A servo motor bolts to the aluminium elbow of our robot, and the joint between them needs a seal. Grease stands behind it and coolant splashes in front.

The motor's flange is 90 mm square, with a Ø80 pilot in the middle and four M6 bolts on Ø100, on the diagonals. The seat in the elbow is flat and milled. Two things matter besides sealing. The bolts must keep their preload over years of reversing torque. And about 50 W of motor heat has to leave through this joint, because the motor has little else to cool it. Quantity is 1,500 a year.

Soft sheet fails on both extra demands. The gasket has about 2,800 mm² of area, so 1 mm of rubber would hold back 0.001 / (0.25 × 0.0028) = 1.4 K/W, or 70 K at 50 W. It would also creep under the bolts.

I use 0.5 mm of stainless 304 with 0.025 mm of nitrile on each face. The steel keeps the bolts' stretch, the thin rubber fills the milling marks, and the heat costs only about 4 K.

The outline is 90 mm square like the flange, with 6 mm corners. The middle hole is Ø81, which clears the pilot by half a millimetre, and leaves a land of 4.5 mm at the narrowest place. Four holes of Ø6.6 take the bolts. It is laser cut from strip, so no punching tool is needed, and then coated.

The part in build123d (millimetres):

```python
"""J3 motor gasket."""

import math
from typing import NamedTuple
from build123d import *

FRONT, LEFT, UP = Vector(1, 0, 0), Vector(0, 1, 0), Vector(0, 0, 1)
GASKET_T = 0.5  # steel with 0.025 of nitrile on each face: it keeps the bolts' preload and passes the motors' heat
CLEAR = {3: 3.4, 4: 4.5, 5: 5.5, 6: 6.6, 8: 9, 10: 11, 12: 13.5, 16: 18}


class Motor(NamedTuple):
    """A servo motor: flange face at z = 0, shaft toward +z, sockets toward +x."""
    square: float
    flange_t: float
    length: float
    pilot: tuple
    pcd: float
    bolt: int
    shaft_d: float
    shoulder: float
    shaft_l: float
    end_thread: int
    thread_l: float


def circle_of(at, out, pcd, angles):
    """Points on a bolt circle. Angles count from X toward Y or Z, and about X from Z toward Y."""
    u, v = (UP, LEFT) if out.X else (FRONT, UP) if out.Y else (FRONT, LEFT)
    return [Vector(at) + (u * math.cos(math.radians(a)) + v * math.sin(math.radians(a))) * (pcd / 2) for a in angles]


def evenly(count, first=0):
    return [first + 360 * k / count for k in range(count)]


CORNERS = evenly(4, 45)
MID = Motor(90, 5, 138, (80, 5), 100, 6, 10, 6, 29.5, 5, 10)  # the gasket takes its square, pilot, bolt circle and bolt size


def corner_arcs(corners):
    """For each corner (a, b, radius) of an outline: where its rounding starts, its middle and its end."""
    points, arcs = [Vector(c[0], c[1]) for c in corners], []
    for k, (p, corner) in enumerate(zip(points, corners)):
        r = corner[2] if len(corner) > 2 else 0
        u, v = (points[k - 1] - p).normalized(), (points[(k + 1) % len(points)] - p).normalized()
        half = math.acos(u.dot(v)) / 2
        arcs.append((p + u * (r / math.tan(half)), p + (u + v).normalized() * (r / math.sin(half) - r), p + v * (r / math.tan(half))))
    return arcs


def outline(corners):
    """A sketch through corners (a, b) or (a, b, radius)."""
    clockwise = sum(p[0] * q[1] - q[0] * p[1] for p, q in zip(corners, [*corners[1:], corners[0]])) < 0
    arcs = corner_arcs(corners[::-1] if clockwise else corners)
    with BuildSketch() as sketch:
        with BuildLine():
            for (start, middle, end), following in zip(arcs, arcs[1:] + arcs[:1]):
                if (end - start).length > 1e-6:
                    ThreePointArc(start, middle, end)
                if (following[0] - end).length > 1e-6:
                    Line(end, following[0])
        make_face()
    return sketch.sketch


def oblong(a0, a1, b0, b1, r=0):
    return [(a0, b0, r), (a1, b0, r), (a1, b1, r), (a0, b1, r)]


def round_outline(d):
    return oblong(-d / 2, d / 2, -d / 2, d / 2, d / 2)


def gasket(outside, inside, holes, t=GASKET_T):
    with BuildPart() as sheet:
        with BuildSketch():
            add(outline(outside))
            add(outline(inside), mode=Mode.SUBTRACT)
            for at, d in holes:
                with Locations(at):
                    Circle(d / 2, mode=Mode.SUBTRACT)
        extrude(amount=t)
    return sheet.part


motor = MID

half = motor.square / 2

result = gasket(oblong(-half, half, -half, half, 6), round_outline(motor.pilot[0] + 1), [(p, CLEAR[motor.bolt]) for p in circle_of((0, 0, 0), UP, motor.pcd, CORNERS)])
```
